Design the last piece of a robot arm, the one that tools bolt to. It turns with the last reducer's output.

Datum: the tool face, z = 0, outward positive. Toward the tool it follows ISO 9409-1-31.5: pilot 40 mm, centring bore 20 mm, M5 threads on a 31.5 mm circle, and a 5 mm pin at 0°. Some tools use more than four screws. The reducer's output face is at z −16, with a 24 mm recess 2.5 mm deep, eight M3 threads, open to the reducer's inside, on a 47 mm circle from 22.5°, and a hole for a 3 mm pin at 180°. A lip seal for a 54 mm shaft sits at z −15 to −11, and is pushed on from the tool's side once the flange is screwed to the reducer.

Tools weigh up to 10 kg; peak torque is 30 N m. Wash water reaches everything outside the lip. The fitter needs a mark for the axis's zero, at 0°, where it meets a 3 mm notch in the ring that holds the seal. We make 100 arms a year.

Everything here is round about one axis, so it is turned from bar and then drilled, tapped and reamed. Only the notch is milled. 303 stainless resists the wash water and gives the lip a track that doesn't rust. But it is soft, about 20 HRC at best, where a lip's track wants 45 or more, and grit would wear a groove in it. So the rim is turned to 53.9 mm, hard chromed, which gives it over 60 HRC, and ground to 54 mm with no spiral marks. That leaves 0.05 mm of chrome. All else is masked in the bath, so holes, pilot and spigot keep their sizes. The model has the rim's finished size.

The back is a disc 54 mm across and 6 mm thick, from z −16 to −10. Its rim is the seal's track, and a 2 mm spigot centres it in the reducer. The rim's front edge has a chamfer of only 0.3 mm, where the lip needs about 2 mm a side at 20° to slide on, and the disc has no room for that. So the seal is fitted over a smooth steel sleeve with a wall of 0.3 mm. It reaches 1 mm over the rim, which covers the edge and the 0.8 mm deep notch, runs straight past the screw heads, and only then narrows at 20° to 50 mm. Once the lip is on the rim, the sleeve is pulled off. In front stands the 40 mm pilot with the 20 mm bore, 6 mm deep.

The eight M3 screws go through the disc from the front. On the 47 mm circle their 5.5 mm heads just fit between pilot and rim, with 0.75 mm on each side. Their holes lead from the wet front to behind the lip, so the screws are set in thread sealant, and liquid gasket goes between disc and reducer.

Seven M5 threads at 45° steps fill the circle, and the pin takes the eighth place. They are 9 mm deep and end blind, so no water gets through them. The holes of both pins, 5 and 3 mm, go right through. A standard 5 mm pin can be 0.008 mm loose in an H7 hole, so both pins are pressed in with retaining compound, which holds them and keeps the water out. A shallow notch in the disc's front marks zero.

The part in OpenSCAD (millimetres):

```openscad
// Tool flange.

$fn = 96;
eps = 0.01;

FLANGE_X = 80;
PITCH = 0.8;  // M5
CLEAR = 3.4;  // M3
LEAD = 0.5;
SLIP = 0.04;
NOTCH = 3;  // zero notches: a setting blade drops into both at an axis's zero
EIGHT = [for (k = [0:7]) 22.5 + 45 * k];
OUT_PCD = 47;
OUT_PIN = 3;
OUT_PINS = [180];
SEAL_D = 54;
A6_FACE = 64;
A6_NOTCH = [22.5, 0.8];  // radius, depth
ISO_PCD = 31.5;
ISO_PILOT = 40;
ISO_BORE = 20;
ISO_PIN = 5;
FLANGE_T = 6;
FLANGE_SPIGOT = 24;

back = A6_FACE - FLANGE_X;

module polar(pcd, angles) {
    for (a = angles) rotate(a) translate([pcd / 2, 0, 0]) children();
}

module rod(d, z0, z1) {
    translate([0, 0, z0]) cylinder(d = d, h = z1 - z0);
}

// A solid of revolution about Z through [diameter, z] points; a third value chamfers that corner.
module turned(profile) {
    n = len(profile);
    rotate_extrude() polygon([
        for (i = [0:n - 1])
            let (here = profile[i], corner = [here[0] / 2, here[1]])
            each (len(here) > 2
                ? [for (p = [profile[(i + n - 1) % n], profile[(i + 1) % n]])
                    let (way = [p[0] / 2, p[1]] - corner)
                    corner + way / norm(way) * here[2]]
                : [corner])
    ]);
}

// A blind thread down from z = 0, drilled three pitches deeper.
module tapped(m, depth) {
    core = m - PITCH;
    drilled = depth + 3 * PITCH;
    turned([[0, eps], [m, eps], [m, -depth], [core, -depth], [core, -drilled],
            [0, -drilled - core / 2 * tan(20)]]);
}

// Down from z = 0, and open along x from that radius.
module zero_notch(r, depth) {
    hull() for (x = [r, r + 12]) translate([x, 0, 0]) rod(NOTCH, -depth, eps);
}

// Through a link's web, for the screws and the dowel of a reducer's output.
module output_holes(z0, z1) {
    polar(OUT_PCD, EIGHT) rod(CLEAR, z0 - eps, z1 + eps);
    polar(OUT_PCD, OUT_PINS) rod(OUT_PIN, z0 - eps, z1 + eps);
}

// The rim is the A6 seal's track: turned to 53.9, hard chromed, and ground to 54 with no spiral marks.
// The seal goes on over a fitting sleeve.
tool_flange_profile = [
    [0, back - 2],
    [FLANGE_SPIGOT - SLIP, back - 2, LEAD],
    [FLANGE_SPIGOT - SLIP, back],
    [SEAL_D, back, LEAD],
    [SEAL_D, back + FLANGE_T, 0.3],
    [ISO_PILOT, back + FLANGE_T],
    [ISO_PILOT, 0, LEAD],
    [ISO_BORE, 0, LEAD],
    [ISO_BORE, -6],
    [0, -6]
];

// ISO 9409-1-31.5-4-M5, with three more threads
difference() {
    turned(tool_flange_profile);
    output_holes(back, back + FLANGE_T);
    translate([0, 0, back + FLANGE_T]) zero_notch(A6_NOTCH[0], A6_NOTCH[1]);
    polar(ISO_PCD, [45:45:315]) tapped(5, 9);
    polar(ISO_PCD, [0]) rod(ISO_PIN, back - eps, eps);
}
```
